Design the holder that turns an ultrasonic module on top of a small servo, at the front of an indoor robot car. With the datum on the pan axis at the top of the servo's double-arm horn and x pointing where the sensor looks, the horn offers an M2 screw at the centre and holes for 1.7 mm tapping screws at y = ±12. The module weighs 9 g and has a 45 × 20 mm board, two 16 mm barrels 26 mm apart that must look out freely, and fixing holes 41 × 17 mm apart; its leads need room below the board. It swings through 180° at up to 500°/s, and a controller board 37 mm behind the axis must not be touched. We build 3,000 a year.

The horn is level and the module stands upright, so one L-shaped piece does the job: 2 mm acrylic, laser-cut flat, with its face bent up hot. Loads from a 9 g module are negligible.

The foot takes the centre screw through a 2.2 mm hole and the tapping screws through 2 mm holes. The centre screw therefore clamps the foot as well as the horn.

The face is 52 mm wide and stands 8.5 mm ahead of the axis. Its corners sweep a radius of √(8.5² + 26²) = 27.4 mm, well short of the controller. Openings of 17 mm give the barrels 0.5 mm all round. They are centred 32 mm up, which leaves 32 − 10 − 2 = 20 mm between foot and board. The leads need it: the module's pins point down, and a standard 2.54 mm crimp plug on them is 14 mm long, which leaves 6 mm for the leads to bend. With the barrels 20 mm up, the gap would be 8 mm, 6 mm less than the plug alone.

The sheet narrows to 46 mm at the bend. The face is 52.5 mm high, and has a few further slots.

CAD program (FreeCAD, mm):

```python
"""Sensor bracket. The origin lies on the pan axis, under the foot; the face looks along +x."""

import math

import FreeCAD as App
import Part
from FreeCAD import Vector

SHEET, BEND_R = 2, 2
M2_HOLE = 2.2
BRACKET_W, BRACKET_H, BRACKET_FRONT, BRACKET_BACK = 52, 52.5, 8.5, 7
BRACKET_TOP_CHAMFER, BRACKET_FOOT_CHAMFER, BRACKET_WAIST = (4.5, 6), 5, 3
BRACKET_NOTCH = (25, 21, 2)
EYE_D, EYE_PITCH, EYE_Z = 17, 26, 32  # so high that the module's plug and leads fit below its board
MODULE_HOLES, SMALL_HOLE = (41, 17), 2
BRACKET_SLOTS = [(24, 10.5, 4), (40.5, 11, 2.5), (47, 11, 3)]  # height, width, opening
BRACKET_HOLES = (10.5, 45.5, 4.5, 3.7)  # y, height, width, opening
FOOT_HOLE_Y = 22
HORN_SCREW_Y = 12


def both_sides(points):
    return [(x, s * y) for x, y in points for s in (-1, 1)]


def plate(points, direction):
    return Part.Face(Part.makePolygon(points + points[:1])).extrude(direction)


def edges_along_x(shape):
    return [e for e in shape.Edges if e.BoundBox.XLength > SHEET / 2]


def face_hole(y, z, d):
    return Part.makeCylinder(d / 2, SHEET, Vector(back, y, z), Vector(1, 0, 0))


def face_slot(y, z, width, opening):
    r = opening / 2
    a = width / 2 - r
    p1, p2 = Vector(back, y - a, z - r), Vector(back, y + a, z - r)
    p3, p4 = Vector(back, y + a, z + r), Vector(back, y - a, z + r)
    outline = [
        Part.LineSegment(p1, p2),
        Part.Arc(p2, Vector(back, y + a + r, z), p3),
        Part.LineSegment(p3, p4),
        Part.Arc(p4, Vector(back, y - a - r, z), p1),
    ]
    return Part.Face(Part.Wire([c.toShape() for c in outline])).extrude(Vector(SHEET, 0, 0))


side, bend = BRACKET_W / 2, BEND_R + SHEET
waist, knee = side - BRACKET_WAIST, BRACKET_FRONT - bend
back = BRACKET_FRONT - SHEET

# Foot
left = [(knee, waist), (knee - BRACKET_WAIST, side), (BRACKET_FOOT_CHAMFER - BRACKET_BACK, side), (-BRACKET_BACK, side - BRACKET_FOOT_CHAMFER)]
outline = left + [(x, -y) for x, y in left[::-1]]
foot = plate([Vector(x, y, 0) for x, y in outline], Vector(0, 0, SHEET))
holes = [Part.makeCylinder(M2_HOLE / 2, SHEET)]  # the horn's screw clamps the foot too
for x, y in both_sides([(0, HORN_SCREW_Y), (0, FOOT_HOLE_Y)]):
    holes.append(Part.makeCylinder(SMALL_HOLE / 2, SHEET, Vector(x, y, 0)))
foot = foot.cut(holes)

# Bend
arcs = []
for r in (bend, BEND_R):
    c = r * math.sqrt(0.5)
    arcs.append(Part.Arc(Vector(knee, -waist, bend - r), Vector(knee + c, -waist, bend - c), Vector(knee + r, -waist, bend)))
profile = [
    arcs[0],
    Part.LineSegment(Vector(BRACKET_FRONT, -waist, bend), Vector(back, -waist, bend)),
    arcs[1],
    Part.LineSegment(Vector(knee, -waist, SHEET), Vector(knee, -waist, 0)),
]
corner = Part.Face(Part.Wire([c.toShape() for c in profile])).extrude(Vector(0, 2 * waist, 0))

# Face
mouth, floor, depth = BRACKET_NOTCH
left = [(waist, bend), (side, bend + BRACKET_WAIST), (side, BRACKET_H - BRACKET_TOP_CHAMFER[1]), (side - BRACKET_TOP_CHAMFER[0], BRACKET_H),
        (mouth / 2, BRACKET_H), (floor / 2, BRACKET_H - depth)]
outline = left + [(-y, z) for y, z in left[::-1]]
face = plate([Vector(back, y, z) for y, z in outline], Vector(SHEET, 0, 0))
face = face.makeFillet(1, [e for e in edges_along_x(face) if e.CenterOfMass.z > bend + 1])

holes = [face_hole(s * EYE_PITCH / 2, EYE_Z, EYE_D) for s in (-1, 1)]
for y, z in both_sides([(-MODULE_HOLES[0] / 2, MODULE_HOLES[1] / 2), (MODULE_HOLES[0] / 2, MODULE_HOLES[1] / 2)]):
    holes.append(face_hole(y, EYE_Z + z, SMALL_HOLE))
for z, width, opening in BRACKET_SLOTS:
    slot = Part.makeBox(SHEET, width, opening, Vector(back, -width / 2, z - opening / 2))
    holes.append(slot.makeFillet(0.8, edges_along_x(slot)))
y, z, width, opening = BRACKET_HOLES
holes += [face_slot(-y, z, width, opening), face_slot(y, z, width, opening)]
face = face.cut(holes)

result = foot.multiFuse([corner, face]).removeSplitter()
Part.show(result)
```
